A linear actuator that lifts a robot's tool rack hangs from a pin between two cheeks on the rear wall. Design the left one. Heights are from its lower wall screw; sideways distances are from the robot's middle.

- M6 wall screws: 43 mm to the left, at heights 0 and 212 mm.
- Pin: 10 mm in diameter, at height 325 mm, 84.2 mm out from the wall.
- The actuator and its spacers need the space up to 25 mm from the middle.
- A conduit fitting on the wall begins at 65 mm.
- From height 230 mm up, the rim of a removable deck stands out 6.3 mm from the wall.
- A fixed pivot bar begins 107 mm from the wall at height 55 mm.
- A shelf rises outward at 15 degrees, its underside 40 mm above the pin, measured square to it. Its flange needs M5 threads 28 mm inward and 19.4 mm above the pin, and 43.5 mm outward and 38.6 mm above.
- The actuator pulls with 1,000 N on both cheeks, down and outward, 29 to 35 degrees from vertical.

Outdoors; 20 a year.

The cheek has to stand square off a wall and carry a pin far above its upper screw. One sheet with one bend does it: 3.04 mm 5052, laser-cut, its foot folded away from the actuator.

The inner face stands 25 mm from the middle. The foot runs out to 56 mm, around the screws at 43 mm and short of the conduit fitting.

Half the pull, 500 N, acts on this side. With the rack raised, 287 N of it points outward and 409 N down. The upper screw then carries (287 × 325 + 409 × 84) / 212, about 600 N before prying, which is modest for M6. In the 10.2 mm pin hole the bearing pressure is 16 MPa.

Low down the cheek is at most 73 mm deep, which clears the pivot bar. The foot ends at 225 mm, below the deck's rim, and beside the rim the cheek stands over 20 mm off the wall. It widens toward the pin, and its top edge follows the shelf's slope 3 mm beneath it. Two 6.4 mm holes take clinch nuts for the shelf. A 16 by 160 mm window opens the lower part.

The part in OpenSCAD (millimetres):

```openscad
// Left tower cheek, drawn in the robot's place: x runs out from the wall, whose face is at 310.76; -y is left of the middle; z is height above ground, with the lower wall screw at 325.

$fn = 96;
eps = 0.01;

T_PANEL = 2.28;
T_WALL = 3.04;
T_BULKHEAD = 4.76;
CLEAR_6 = 6.6;
CLINCH_HOLE_5 = 6.4;
PROFILE = 30;
WALL_X = 306;
FLOOR_Z = 310;
REAR_X = WALL_X + T_BULKHEAD;
BELLY_Z = FLOOR_Z - T_PANEL;
LOW_Z = FLOOR_Z + PROFILE / 2;
HIGH_Z = 537;
LIFT_NOW = 15;
TOWER_Y = 25;
TOWER_SCREW_Y = 43;
HEAD_AT = [395, 650];
LIFT_PIN_D = 10;
SHELF_RISE = 42;
SHELF_SCREWS = [-22, 52];
SHELF_DROP = 16;

function unit(v) = v / norm(v);

// The points of one corner, rounded to radius r between its neighbours.
function corner(before, here, after, r) =
    r == 0 ? [here] :
    let (
        a = unit(before - here),
        b = unit(after - here),
        half = acos(a * b) / 2,
        centre = here + unit(a + b) * r / sin(half),
        start = here + a * r / tan(half) - centre,
        from = atan2(start.y, start.x),
        sweep = (cross(a, b) > 0 ? -1 : 1) * (180 - 2 * half),
        steps = max(2, ceil($fn * abs(sweep) / 360))
    )
    [for (i = [0 : steps])
        let (angle = from + sweep * i / steps)
        centre + r * [cos(angle), sin(angle)]];

// A face through corners [x, y] or [x, y, radius].
module outline(points) {
    n = len(points);
    spots = [for (p = points) [p[0], p[1]]];
    polygon([
        for (k = [0 : n - 1])
            for (q = corner(spots[(k + n - 1) % n], spots[k], spots[(k + 1) % n],
                            len(points[k]) > 2 ? points[k][2] : 0))
                q
    ]);
}

// A point of the tilted shelf, seen from the side.
function on_shelf(x, z) = HEAD_AT + [
    x * cos(LIFT_NOW) - (z + SHELF_RISE) * sin(LIFT_NOW),
    x * sin(LIFT_NOW) + (z + SHELF_RISE) * cos(LIFT_NOW)
];

// The section of the folded sheet; the inside radius is t.
module folded(t, y, foot) {
    outline([
        [REAR_X, foot],
        [REAR_X, y, 2 * t],
        [REAR_X + 220, y],
        [REAR_X + 220, y + t],
        [REAR_X + t, y + t, t],
        [REAR_X + t, foot]
    ]);
}

// A cheek that stands off the rear wall at y, with its foot folded outward; the children are its side view.
module wall_bracket(y, foot, screws) {
    difference() {
        intersection() {
            translate([0, 0, BELLY_Z])
                linear_extrude(height = 420)
                    folded(T_WALL, y, foot);
            rotate([90, 0, 0])
                linear_extrude(height = 2 * (foot + eps), center = true)
                    children();
        }
        for (p = screws)
            translate([REAR_X - eps, p[0], p[1]])
                rotate([0, 90, 0])
                    cylinder(d = CLEAR_6, h = T_WALL + 2 * eps);
    }
}

module side_view() {
    difference() {
        outline([
            [REAR_X - eps, 312],
            [384, 312, 10],
            [366, 505, 40],
            [444, 562, 20],
            concat(on_shelf(68, -5), 6),
            concat(on_shelf(-38, -5), 6),
            [334, 550, 10],
            [REAR_X - eps, 550]
        ]);
        translate(HEAD_AT)
            circle(d = LIFT_PIN_D + 0.2);
        hull()
            for (z = [360 + 8, 520 - 8])
                translate([340, z])
                    circle(r = 8);
        for (x = SHELF_SCREWS)
            translate(on_shelf(x, -SHELF_DROP))
                circle(d = CLINCH_HOLE_5);
    }
}

module right_tower_cheek() {
    wall_bracket(TOWER_Y, TOWER_SCREW_Y + 13,
                 [[TOWER_SCREW_Y, LOW_Z], [TOWER_SCREW_Y, HIGH_Z]])
        side_view();
}

mirror([0, 1, 0])
    right_tower_cheek();
```
